- Two of these pieces, one below and one above, hold the two folding blades of an aircraft propeller; 18,000 a year.
- Datum: the motor shaft's axis, a 4 mm shaft turned down to 3.9 mm where it passes through.
- Two M2.5 screws on a 12 mm circle clamp both pieces and a 17 mm round spacer to the motor.
- Each blade turns on a 4 mm shoulder screw, 23 mm from the axis, at right angles to the line of the clamping screws. The blade's eye is 12 mm across and lies between the two.
- Pull: a blade of about 10 g with its mass centre 90 mm out, at 8,900 rpm, pulls with 0.010 × 0.09 × 932² = 780 N, shared by both pieces.
- The same piece must serve above and below, and for either direction of rotation.

With 390 N from each blade, the section across the blade's screw hole decides. The arm is 10.6 mm wide and the hole 4.1 mm, so 2 mm sheet leaves 13 mm² and 30 MPa. That is about a ninth of the yield strength of 6061-T6.

At 18,000 a year a flat plate belongs in a die: one station pierces the holes, the next blanks the outline. This asks for webs wider than the sheet is thick, and the narrowest here is about 2.6 mm, between the shaft hole and a clamping screw.

The plate is 56.6 mm long. It widens to 21 mm at the middle, round the clamping screws, and narrows to the two arms. A 3.5 mm slot in each arm saves weight; the strips beside it still total 14 mm², more than at the screw hole. The outline is symmetrical about both axes, so the plate fits either way up and suits both directions of rotation.

The model, in build123d:

```python
"""Blade yoke."""

from build123d import *

M2, M25, M3, M4 = 2, 2.5, 3, 4
CLEAR = {M2: 2.2, M25: 2.7, M3: 3.2, M4: 4.2}
SHOULDER_D = 4
YOKE_PCD = 12
SHAFT_D = 4
YOKE_T = 2
BLADE_R = 23
YOKE_QUARTER = [(BLADE_R + 5.3, 5.3, 4.8), (9, 5.3, 3), (5, 10.5, 5)]
YOKE_EDGE = [(sx * x, sy * y, r) for sx, sy in ((1, 1), (-1, 1), (-1, -1), (1, -1)) for x, y, r in YOKE_QUARTER[::sx * sy]]
YOKE_SLOT = (10, 16, 3.5)  # from, to, width


def outline(corners, plane=Plane.XY):
    """A sketch through corners (x, y) or (x, y, radius)."""
    turn = sum(a[0] * b[1] - b[0] * a[1] for a, b in zip(corners, [*corners[1:], corners[0]]))
    with BuildSketch(plane) as sketch:
        Polygon(*[c[:2] for c in corners[::1 if turn > 0 else -1]], align=None)
        for x, y, radius in (c for c in corners if len(c) > 2):
            fillet(sketch.vertices().sort_by_distance((x, y, 0))[0], radius)
    return sketch.sketch


def make_blade_yoke():
    start, end, width = YOKE_SLOT
    with BuildPart() as yoke:
        extrude(outline(YOKE_EDGE), YOKE_T)
        with BuildSketch():
            with PolarLocations((start + end) / 2, 2):
                SlotCenterToCenter(end - start, width)
        extrude(amount=YOKE_T, mode=Mode.SUBTRACT)
        Hole(SHAFT_D / 2)
        with PolarLocations(YOKE_PCD / 2, 2, 90):
            Hole(CLEAR[M25] / 2)
        with PolarLocations(BLADE_R, 2):
            Hole((SHOULDER_D + 0.1) / 2)
    return yoke.part


result = make_blade_yoke(*())
```
